Each end of two 18.4 mm lithium cells needs a terminal that carries 16 A for 90 s up to a circuit board and also sets the board's height, 2,000,000 a year. From the cell's axis, the board's underside is 11.95 mm up, the board is 1.2 mm thick, and at the narrowest end it spans from 8.65 mm in front to 4.1 mm behind. The steel can is the negative pole; at the positive end a 7.5 mm button stands 0.3 mm above its rim, and a paper ring, 0.25 mm thick, 17.5 mm across and with a 9 mm bore, covers the rim. Snap hooks of the case swing past the cell's end more than 6 mm below the axis, the air reaches 40 °C, and the current density should stay under 5 A/mm².

The board is only 12.75 mm wide at its narrow end. An 11 mm blade, set forward of the axis, leaves room there for a slot with a web at each end. At 0.3 mm thick it carries 16 / 3.3 = 4.8 A/mm².

The tab is stamped from copper, which costs about half as much as nickel, then tumbled and nickel-plated so that it takes a laser weld.

The round head is 15.4 mm across. A slit of 8 × 1 mm lets each half lie flat on the cell for its welds. At the positive end the welds go on the button, and the rest of the head lies over the paper ring, which must be in place first: without it the tab can short the cell. The head ends in a flat 5.5 mm below the axis, clear of the hooks.

Two ears, 0.7 mm wide, stop at 11.95 mm and seat the board. The blade goes on to 13.6 mm, 0.45 mm above the board's top, for the solder.

CAD program (CadQuery, mm):

```python
"""Cell tab. The slit lets each half of the head lie flat on the cell for its welds. The board rests on the two ears, and the blade is soldered in it."""

import math

import cadquery as cq

CELL_Z = 10.35
TAB_T, TAB_W, TAB_HEAD, TAB_H, TAB_SLIT, TAB_EAR = 0.3, 11, 15.4, 13.6, (1, 8), (0.7, 1.2)
TAB_FOOT = 5.5  # the head ends in a flat, so that the cover's lower corner hooks pass under it
BOARD_Z = 22.3

front, rear, seat = -TAB_HEAD / 2, TAB_W - TAB_HEAD / 2, BOARD_Z - CELL_Z
foot_x = math.sqrt((TAB_HEAD / 2) ** 2 - TAB_FOOT**2)
neck_y = math.sqrt((TAB_HEAD / 2) ** 2 - rear**2)

ears = (
    cq.Workplane("XY")
    .box(TAB_W + 2 * TAB_EAR[0], TAB_EAR[1], TAB_T, centered=False)
    .translate((front - TAB_EAR[0], seat - TAB_EAR[1], 0))
    .edges("|Z")
    .fillet(TAB_T / 2)
)
slit = cq.Workplane("XY").slot2D(TAB_SLIT[1], TAB_SLIT[0], 90).extrude(TAB_T)

tab = (
    cq.Workplane("XY")
    .moveTo(-foot_x, -TAB_FOOT)
    .lineTo(foot_x, -TAB_FOOT)
    .threePointArc((TAB_HEAD / 2, 0), (rear, neck_y))
    .lineTo(rear, TAB_H)
    .lineTo(front, TAB_H)
    .lineTo(front, 0)
    .tangentArcPoint((-foot_x, -TAB_FOOT), relative=False)
    .close()
    .extrude(TAB_T)
    .edges("|Z")
    .filter(lambda e: abs(e.Center().y) > 1)
    .fillet(1)
    .union(ears)
    .cut(slit)
)

result = tab
```
